Design the outer shell of a soldering robot's base: top and four walls, open below. Datum: x from the middle, y from the front face, z from the underside.

- It drops over a welded frame that supports the deck at z 131.5, flush with columns at x ±350 and y 510.
- Column pads, 22 × 103, rise at x ±331, y 450.
- The pan's rim, 695.8 wide, nests inside; M4 nuts at y 30, 255, 480, z 14.
- Two table drives at x ±122, y 255: moving parts reach 60 sideways, 44-wide guide blocks 228 fore and aft, and 6 more against their buffers. End blocks take M4 screws 60 either side, at y 16 and 494, and a 900 N stop blow. A spanner must reach the belts' tension screws from above, at x −76 and 168, y 19.
- A drawer, 536 wide, with electrics up to z 100, enters from the rear. Its rear wall is screwed on from outside, into M4 nuts at x 0 and ±260, z 119, and at x ±280, z 25.
- Controls at x 307: 22 mm stop at y 155, 19 mm buttons at y 63 and 110; 22 × 30 switch in front at z 54. Keypad, readout, two start buttons and a socket beside it. The switch carries mains, so the shell has an M4 earth stud under the deck at x 307, y 28.
- A tip cleaner stands on the deck, on two M4 screws from below at x −303, y 280.5 and 294.5. Its hose and leads come up through a grommet for a 9 mm hole at x −331, y 288.

Indoors, flux fume. 300 a year.

The frame carries the machine, so the shell only has to enclose it and hold controls, covers and the tip cleaner. Steel DC01 of 1.5 mm, laser-cut and bent, needs no tooling at 300 a year, and every opening comes from the same cut. Powder coat protects it from flux.

The side walls are bent first. Front and rear then close the corners over them, with 0.4 mm seams.

- M4 would have only two threads in this sheet, so the end blocks screw into clinch nuts. The blow puts 450 N on each, or 93 MPa of bearing stress in the sheet over the nut's 0.9 mm shank.
- Each drive gets a 136 × 462 opening, with a 50 mm strip lengthened to 472 where the guide blocks run on against the buffers.
- Column openings of 24 × 105 leave 1 mm round the pads.
- The rim's screw slots are upright, 6 × 4.5, because a welded frame varies in height.
- The rear opening is 540 × 108, which leaves a 25 mm band above the drawer.

The part in CadQuery (millimetres):

```python
"""Base shell."""

import math

import cadquery as cq

SHEET = 1.5
BEND = 1.5
SEAM = 0.4
CLEAR = {3: 3.4, 4: 4.5, 5: 5.5, 6: 6.6, 8: 9}
CLINCH_HOLE = {3: 4.2, 4: 5.4}


def grid(us, vs):
    return [(u, v) for u in us for v in vs]


def pair(half, middle=0):
    return (middle - half, middle + half)


def row(count, pitch, middle=0):
    return [middle + (k - (count - 1) / 2) * pitch for k in range(count)]


def moved(points, *origins):
    return [(u + a, v + b) for a, b in origins for u, v in points]


BASE_W, BASE_D, BASE_H = 700, 510, 133
DRAWER_WAY = (540, 108)
SIDE_SCREWS = grid(row(3, 225, BASE_D / 2), [14])
REAR_SCREWS = grid(row(3, 260), [119]) + grid(pair(280), [25])
STRIP_X = (280, 334)
SWITCH_X = sum(STRIP_X) / 2
ROCKER_AT, ROCKER_CUT = (SWITCH_X, 54), (22, 30)  # KCD4 panel cut-out
STOP_AT, DECK_BUTTONS = (SWITCH_X, 155), grid([SWITCH_X], (63, 110))
START_BUTTONS = grid((206, 246), [37])
DSUB_AT = (157, 37)
DSUB_SCREWS = grid(pair(12.5), [0])
DSUB_CUT = (20.5, 11.6)
READOUT_AT, READOUT = (167, 87), (37.6, 19)
JOG_KEYS = [(205, 91), (207, 77), (222, 84), (222, 70), (237, 77)]
MODE_KEYS = [(252, 84), (252, 70), (155, 67), (179, 67)]
PANEL_BOARD_AT = (204, 81)
PANEL_BOARD_HOLES = grid(pair(66), pair(23)) + [(-8, -23), (18, 23)]
DECK_EARTH = (SWITCH_X, 28)
GROMMET_HOLE = 9
RIM_SLOT = 6
Y_CENTRE = 122
BED_L = 472
Y_IDLER = (207, 46)
COVER_L = 488
END_T = 10
END_HOLES = grid([0], pair(60))
END_X = (COVER_L - END_T) / 2
COLUMN_W = 30
COLUMN_D = 120
COLUMN_PADS = grid([-4], pair(37))
COLUMN_X, COLUMN_Y = (BASE_W - COLUMN_W) / 2, BASE_D - COLUMN_D / 2
CLEANER_AT = (-264.5, 275)
MANIFOLD_AT = (-38.5, 12.5)
MANIFOLD_FEET = grid([0], pair(7))
HOSE_AT = (-331, 288)


def pocket(face, points, size, r):
    """Cutter for round-cornered openings through the sheet behind that face."""
    along = cq.selectors.ParallelDirSelector(face.plane.zDir)
    return face.pushPoints(points).rect(*size).extrude(-SHEET).edges(along).fillet(r)


def flange(corner, out, up, length, leg, wing=0, t=SHEET, r=BEND):
    """A right-angle bend and its leg. corner: the middle of the outer corner line; wing: how far the leg runs on to close a corner."""
    section = cq.Plane(corner, out, cq.Vector(*out).cross(cq.Vector(*up)))
    b = r + t
    k = math.sqrt(0.5)
    bend = (
        cq.Workplane(section)
        .moveTo(-b, 0)
        .threePointArc((-b + b * k, b - b * k), (0, b))
        .lineTo(-t, b)
        .threePointArc((-b + r * k, b - r * k), (-b, t))
        .close()
        .extrude(length / 2, both=True)
    )
    flat = (
        cq.Workplane(section)
        .moveTo(-t, b)
        .rect(t, leg - b, centered=False)
        .extrude(length / 2 + wing, both=True)
    )
    return bend.union(flat)


REAR = (0, 1, 0)
FRONT = (0, -1, 0)
BELOW = (0, 0, -1)
FOLD = SHEET + BEND

END_NUTS = grid([x + v for x in pair(Y_CENTRE) for _, v in END_HOLES], pair(END_X, BASE_D / 2))
MANIFOLD_ON_DECK = moved([MANIFOLD_AT], CLEANER_AT)[0]

deck = cq.Workplane("XY", origin=(0, 0, BASE_H))
front = cq.Workplane("XZ")
rear = cq.Workplane("XZ", origin=(0, BASE_D - SHEET, 0))  # inner face of the rear wall

w, d = BASE_W - 2 * FOLD, BASE_D - 2 * FOLD
shell = deck.pushPoints([(0, BASE_D / 2)]).rect(w, d).extrude(-SHEET)
shell = shell.union(flange((0, 0, BASE_H), FRONT, BELOW, w, BASE_H, FOLD))
shell = shell.union(flange((0, BASE_D, BASE_H), REAR, BELOW, w, BASE_H, FOLD))
for side in (1, -1):
    shell = shell.union(
        flange((side * BASE_W / 2, BASE_D / 2, BASE_H), (side, 0, 0), BELOW, d, BASE_H, BEND - SEAM)
    )

# Side walls
shell = shell.cut(
    cq.Workplane("YZ")
    .pushPoints(SIDE_SCREWS)
    .slot2D(RIM_SLOT, CLEAR[4], 90)  # upright, to suit the welded frame's height
    .extrude(BASE_W / 2, both=True)
)

# Rear wall
shell = shell.cut(pocket(rear, [(0, 0)], (DRAWER_WAY[0], 2 * DRAWER_WAY[1]), 5))
shell = shell.copyWorkplane(rear).pushPoints(REAR_SCREWS).hole(CLINCH_HOLE[4], SHEET)

# Deck
beds = grid(pair(Y_CENTRE), [BASE_D / 2])
shell = (
    shell.cut(pocket(deck, beds, (136, 462), 5))  # under the Y covers
    .cut(pocket(deck, beds, (50, BED_L), 2))  # the guide blocks overrun here
    .cut(pocket(deck, grid(pair(Y_CENTRE, Y_IDLER[1] - 4), [21]), (22, 14), 3))  # a spanner reaches the tension screw
    .cut(pocket(deck, grid(pair(COLUMN_X + COLUMN_PADS[0][0]), [COLUMN_Y]), (24, 105), 2))  # round the columns' pads
)
shell = (
    shell.copyWorkplane(deck)
    .pushPoints(END_NUTS).hole(CLINCH_HOLE[4], SHEET)
    .pushPoints([DECK_EARTH]).hole(4, SHEET)
    .pushPoints(moved(MANIFOLD_FEET, MANIFOLD_ON_DECK)).hole(CLEAR[4], SHEET)
    .pushPoints([HOSE_AT]).hole(GROMMET_HOLE, SHEET)
    .pushPoints([STOP_AT]).hole(22.3, SHEET)  # IEC 60947-5-1, 22 mm
    .pushPoints(DECK_BUTTONS).hole(19.2, SHEET)
)

# Front panel
shell = shell.cut(pocket(front, [DSUB_AT], DSUB_CUT, 2))
shell = (
    shell.copyWorkplane(front)
    .pushPoints(moved(PANEL_BOARD_HOLES, PANEL_BOARD_AT)).hole(CLINCH_HOLE[3], SHEET)
    .pushPoints([READOUT_AT]).rect(*[v + 0.6 for v in READOUT]).cutBlind(-SHEET)
    .pushPoints(JOG_KEYS + MODE_KEYS).hole(11.6, SHEET)
    .pushPoints(START_BUTTONS).hole(16.2, SHEET)
    .pushPoints([DSUB_AT]).slot2D(2 * DSUB_SCREWS[1][0] + 3.2, 3.2).cutBlind(-SHEET)
    .pushPoints([ROCKER_AT]).rect(*ROCKER_CUT).cutBlind(-SHEET)
)

result = shell
```
